- Carries outlets, breakers and earth in a rack power strip. 20,000 a year.
- Datum (mm): x cord end, y centre line, depth outer face.
- Slides into a channel 1619 long, 53.6 inside; M3 screws thread in at x 279, 646, 1171, depth 8.5, and pass at x 12, 1607, depth 20, into 50-wide end plates.
- Outlets: seven from x 427, seven from 1110.5, pitch 62.7, y 3. Nos. 2, 5, 10, 13: bodies 38×30, M3 screws ±23 along x. Others: 48.4×33.5, catches 1.6 under flange.
- Breakers pass at x 105.5, together 50.8×38.2.
- M3 threads 155/±15; M3 passes 52/±7, 68/±19, 1590/±20; clinched 4.2 standoffs 58/±17, M4 stud 139.5/−14; 3.2 tray holes at x 378, 843.2, 1061.5, 1526.7, y ±15.
- Three 3.9 wires, held by 1 mm ties along the −y side, depth 17, x 230–980.
- Sides stop before depth 28. Outlets pull 60 N.

One long face with many repeated openings suits a turret punch and two brake bends; a die 1.6 m long would not pay at this volume. I use 1.2 mm DC01 steel, powder coated. Powder insulates, and the earth passes through this part: the lands round the M4 stud inside, at the standoffs and under the screw heads at 68/±19 are masked, and so is every M3 thread. With 0.12 mm of powder the panel is 1.32 mm thick, so the outlets' catches at 1.6 mm go home with 0.28 mm to spare.

The channel is 53.0 mm wide outside, 0.3 mm a side inside its neighbour. The windows are 48.9 x 33.8 and 38.6 x 30.6 mm, just clear of the outlet bodies. Wherever a screw needs a thread, a collar drawn 1.2 mm inward doubles the thread to 2.4 mm.

The sides are 26 mm deep. That leaves 4.1 mm of steel below the 3.8 mm end-screw holes and keeps clear of the 28 mm limit. Along the −y side, six bridges 4 mm wide are pushed 2.6 mm inward. A 1 mm tie passes beneath each without reaching the outer channel.

The model, in FreeCAD:

```python
"""Front channel."""

import FreeCAD as App
import Part
from FreeCAD import Vector

LENGTH = 1619
WIDTH = 56
T = 1.2  # steel sheet, also its inside bend radius
COAT_GAP = 0.3  # between nested walls: 0.12 for the powder, the rest for the brake; the screws spring it shut
FLANGE = 26  # of the front channel, inside the rear one; the end screws pass both
INNER_Y = WIDTH / 2 - T - COAT_GAP - T / 2
M3 = 3
M3_CLEAR = 3.4
M3_LOOSE = 3.8  # for screws whose place lies across a bend
COLLAR_H = 1.2  # drawn and tapped
SIDE_SCREWS = [(x, -8.5) for x in (279, 646, 1171)]
END_SCREW = (12, -20)
END_SCREWS = [END_SCREW, (LENGTH - END_SCREW[0], END_SCREW[1])]
LID_SCREWS = [(29, -20), (29, 20)]  # from the far end
CORD_SCREWS = [(68, -19), (68, 19)]  # hold the cord end plate
STUD_AT = (139.5, -14)
STUD_D = 4
BLOCK_X = 48
BLOCK_POLE = 7
BLOCK_INSERT_X = 4
BLOCK_SCREWS = [(BLOCK_X + BLOCK_INSERT_X, y) for y in (-BLOCK_POLE, BLOCK_POLE)]
BRIDGE_L, BRIDGE_W, BRIDGE_H, BRIDGE_Z, BRIDGES = 16, 4, 2.6, -17, range(230, 1000, 150)
FOOT_SCREWS = [(155, -15), (155, 15)]
POSTS, POST_D = [(58, -17), (58, 17)], 4.2  # standoffs, clinched in
BREAKER_X = 105.5
BREAKER_WINDOW = (55, 40)
ROW_Y, PITCH, BANK_X = 3, 62.7, (427, 1110.5)
BANKS = [(13, 19, 13, 13, 19, 13, 13), (13, 13, 19, 13, 13, 19, 13)]
MODULES = [(kind, x + k * PITCH) for x, bank in zip(BANK_X, BANKS) for k, kind in enumerate(bank)]
TRAY_HOLES, TRAY_D = [(x + dx, y) for x in BANK_X for dx in (-49, 6 * PITCH + 40) for y in (-15, 15)], 3.2  # for cord retention trays
C13_WINDOW = (48.9, 33.8)
C19_EARS = (-23, 23)
C19_WINDOW = (38.6, 30.6)
EAR_SCREWS = [(x + dx, ROW_Y) for kind, x in MODULES if kind == 19 for dx in C19_EARS]
FACE_HOLES = {TRAY_D: TRAY_HOLES, M3_CLEAR: BLOCK_SCREWS, M3_LOOSE: CORD_SCREWS + [(LENGTH - x, y) for x, y in LID_SCREWS], STUD_D: [STUD_AT], POST_D: POSTS}


def channel_block(width, height, r):
    """Full-length block standing on the flanges' free edges, its top edges rounded."""
    block = Part.makeBox(LENGTH, width, height, Vector(0, -width / 2, -FLANGE))
    middle = height / 2 - FLANGE
    edges = [e for e in block.Edges if e.Length > LENGTH - 1 and e.CenterOfMass.z > middle]
    return block.makeFillet(r, edges)


def face_window(x, y, size):
    """Cutter for a rectangular window in the face, centred on x, y."""
    length, width = size
    return Part.makeBox(length, width, T, Vector(x - length / 2, y - width / 2, -T))


def tapped_collars(body, places, inward, d=M3):
    """Collars drawn inward; places lie on the sheet's outer face, inward is the direction into the channel."""
    depth = T + COLLAR_H
    collars = [Part.makeCylinder((d + T) / 2, depth, p, inward) for p in places]
    holes = [Part.makeCylinder(d / 2, depth, p, inward) for p in places]
    return body.fuse(collars).cut(holes)


front = channel_block(2 * INNER_Y + T, FLANGE, 2 * T).cut(channel_block(2 * INNER_Y - T, FLANGE - T, T))

cutters = []
for module, window in ((13, C13_WINDOW), (19, C19_WINDOW)):
    cutters += [face_window(x, ROW_Y, window) for kind, x in MODULES if kind == module]
cutters.append(face_window(BREAKER_X, 0, BREAKER_WINDOW))
for d, places in FACE_HOLES.items():
    cutters += [Part.makeCylinder(d / 2, T, Vector(x, y, -T)) for x, y in places]

for x, z in END_SCREWS:
    cutters.append(Part.makeCylinder(M3_LOOSE / 2, WIDTH, Vector(x, -WIDTH / 2, z), Vector(0, 1, 0)))
front = front.cut(cutters)

front = tapped_collars(front, [Vector(x, y, 0) for x, y in EAR_SCREWS + FOOT_SCREWS], Vector(0, 0, -1))
for s in (-1, 1):
    places = [Vector(x, s * (INNER_Y + T / 2), z) for x, z in SIDE_SCREWS]
    front = tapped_collars(front, places, Vector(0, -s, 0))

# bridges, pressed inward from the near flange
arch = [(-BRIDGE_L / 2, 0), (BRIDGE_H - BRIDGE_L / 2, BRIDGE_H), (BRIDGE_L / 2 - BRIDGE_H, BRIDGE_H), (BRIDGE_L / 2, 0)]
flange_y = T / 2 - INNER_Y
bottom = BRIDGE_Z - BRIDGE_W / 2
slot = Part.makeBox(BRIDGE_L, T, BRIDGE_W, Vector(-BRIDGE_L / 2, flange_y - T, bottom))
outline = [Vector(x, flange_y + y, bottom) for x, y in [(x, y - T) for x, y in arch] + arch[::-1]]
bridge = Part.Face(Part.makePolygon(outline + outline[:1])).extrude(Vector(0, 0, BRIDGE_W))
front = front.cut([slot.translated(Vector(x, 0, 0)) for x in BRIDGES])
front = front.fuse([bridge.translated(Vector(x, 0, 0)) for x in BRIDGES])

result = front.removeSplitter()
Part.show(result)
```
